An axle bearing must be held both ways in the front of a tractor's drive case. Its snap ring already rests on the case's face; your part keeps it there.

Datum: the axle's centre, in the case's face.
- Bearing: 35 mm outside, standing 3.1 mm out of the face.
- Snap ring: 39.7 mm outside, 1.1 mm thick, lying on the face.
- Case: M3 threads 24 mm to the left and right of the centre, 6 mm deep.
- Wheel: turns 5.1 mm in front of the face.
- Floor side: nothing lower than 23.5 mm under the centre.

The axle pushes with up to 250 N, in or out. Grinding dust and spatter reach this place. There are two per tractor, 600 a year.

The room before the wheel sets the shape, and the plate must hold 250 N within it. A 3 mm S235 plate with countersunk screws leaves 2.1 mm to the wheel.

The blank is laser-cut: a 44 mm disc with a 35.5 mm hole, and two ears that run tangentially into it at the M3 threads. It reaches 22 mm below the centre.

A recess, 40.3 mm wide and 1.15 mm deep, is milled into the back for the snap ring. It is 0.05 mm deeper than the ring, so the plate seats on the case and the bearing has hardly any end play. Over the ring 1.85 mm of steel remains. An outward push bends the plate between its two screws, most where it is narrow, above and below the hole. Spread evenly round the snap ring, each half of the push, 125 N, acts 12 mm from the centre, and its screw holds at 24 mm: 125 x (24 - 12) = 1500 N mm. The two stepped sections, 4.25 mm wide, have 7.1 mm³ together, which gives about 210 MPa. S235 yields at 235 MPa, so the plate holds, but with little to spare on this sum. The stiff bearing shifts the load toward the screws, which lowers the stress.

The plate is blackened after drilling and countersinking.

CAD program (CadQuery, mm):

```python
"""Bearing retainer. Shuts the front bearing's snap ring in against the case."""

from math import sqrt
import cadquery as cq

BOTH = (-1, 1)

FRONT_BEARING = (35, 11)
SNAP_RING = (39.7, 1.1)
RETAINER_SCREWS = [(s * 24, 0) for s in BOTH]  # from the axle
RETAINER_T, RETAINER_R, RETAINER_EAR, RETAINER_RECESS = 3, 22, 4.5, (SNAP_RING[0] + 0.6, SNAP_RING[1] + 0.05)

# The outline that a band takes round the middle and the two ears
ear_x = RETAINER_SCREWS[1][0]
out_x = (RETAINER_R - RETAINER_EAR) / ear_x
out_y = sqrt(1 - out_x**2)
x, y = RETAINER_R * out_x, RETAINER_R * out_y
u, v = ear_x + RETAINER_EAR * out_x, RETAINER_EAR * out_y
tip = ear_x + RETAINER_EAR

retainer = (
    cq.Workplane("XY")
    .moveTo(x, -y)
    .lineTo(u, -v)
    .threePointArc((tip, 0), (u, v))
    .lineTo(x, y)
    .threePointArc((0, RETAINER_R), (-x, y))
    .lineTo(-u, v)
    .threePointArc((-tip, 0), (-u, -v))
    .lineTo(-x, -y)
    .threePointArc((0, -RETAINER_R), (x, -y))
    .close()
    .circle(FRONT_BEARING[0] / 2 + 0.25)
    .extrude(RETAINER_T)
)

# Snap ring recess
retainer = (
    retainer.faces("<Z")
    .workplane(origin=(0, 0, 0))
    .circle(RETAINER_RECESS[0] / 2)
    .cutBlind(-RETAINER_RECESS[1])
)

# Countersunk screws
retainer = (
    retainer.faces(">Z")
    .workplane(origin=(0, 0, 0))
    .pushPoints(RETAINER_SCREWS)
    .cskHole(3.4, 6.8, 90)
)

result = retainer
```
